- Keeps a motor's lead bundle, 4 mm across, away from a running toothed belt inside a robot's forearm.
- Datum: first of two M4 threads in a cast shelf; x along the forearm, z up, y out of the shelf. The second thread is at x 14 mm.
- The belt's near edge runs at y 11. Its upper strand crosses the bundle's path.
- The bundle runs behind the guard. It must be held at (x 11, z 14) and (x 107, z −9).
- A cast wall stands at y −8.
- A motor plate lies on the same shelf, below z −8, out to x 20.
- The taut leads pull up to 5 N toward the belt.
- Closed, dry, some belt dust. 1,000 a year.

If a lead reaches the belt, the robot stops, so the leads are tied behind a steel sheet that covers the whole crossing. It is a flat laser-cut piece of DC01, 1.5 mm thick. Its edges are rounded in the tumbler, because cable ties and leads bear on them, and it is then zinc plated.

The sheet's outer face stands 9.5 mm from the belt. The far tie hangs 93 mm beyond the second screw, where 5 N bends a 27 mm wide strip by about 0.8 mm. With 1 mm sheet it would be nearly 3 mm.

Two pairs of 6 × 2.5 mm slots, 8 mm apart, take the ties at the two holding points. The outline slopes down with the bundle, from the upper tie to the lower one. Its lower edge near the screws stays 2 mm above the motor plate.

CAD program (CadQuery, mm):

```python
"""Wire guard. The brief's datum, the first thread, lies at (401, 63, 5) here; the axes point the same way."""

import cadquery as cq

CLEAR = 4.5  # ISO 273 clearance hole for M4
T = 1.5
BEND_MOTOR_Y = 63
WIRE_GUARD_TAPS = [(x, 5) for x in (401, 415)]
PLUG_Z = 19
GUARD_TIES = [(412, PLUG_Z), (508, -4)]  # motor 6's leads are tied behind a plate, which stands between them and the belt
# each corner is (x, z, radius)
CORNERS = [(395, -1, 3), (432, -1, 4), (445, -15, 4), (517, -15, 4), (517, 12, 4), (470, 28, 10), (395, 28, 3)]

plane = cq.Plane.named("XZ", origin=(0, BEND_MOTOR_Y + T, 0))

guard = cq.Workplane(plane).polyline([(x, z) for x, z, _ in CORNERS]).close().extrude(T)
for x, z, r in CORNERS:
    guard = guard.edges(cq.selectors.NearestToPointSelector((x, BEND_MOTOR_Y + T / 2, z))).fillet(r)

holes = cq.Workplane(plane).pushPoints(WIRE_GUARD_TAPS).circle(CLEAR / 2).extrude(T)
windows = (
    cq.Workplane(plane)
    .pushPoints([(x, z + side * 4) for x, z in GUARD_TIES for side in (1, -1)])
    .slot2D(6, 2.5)
    .extrude(T)
)

result = guard.cut(holes).cut(windows)
```
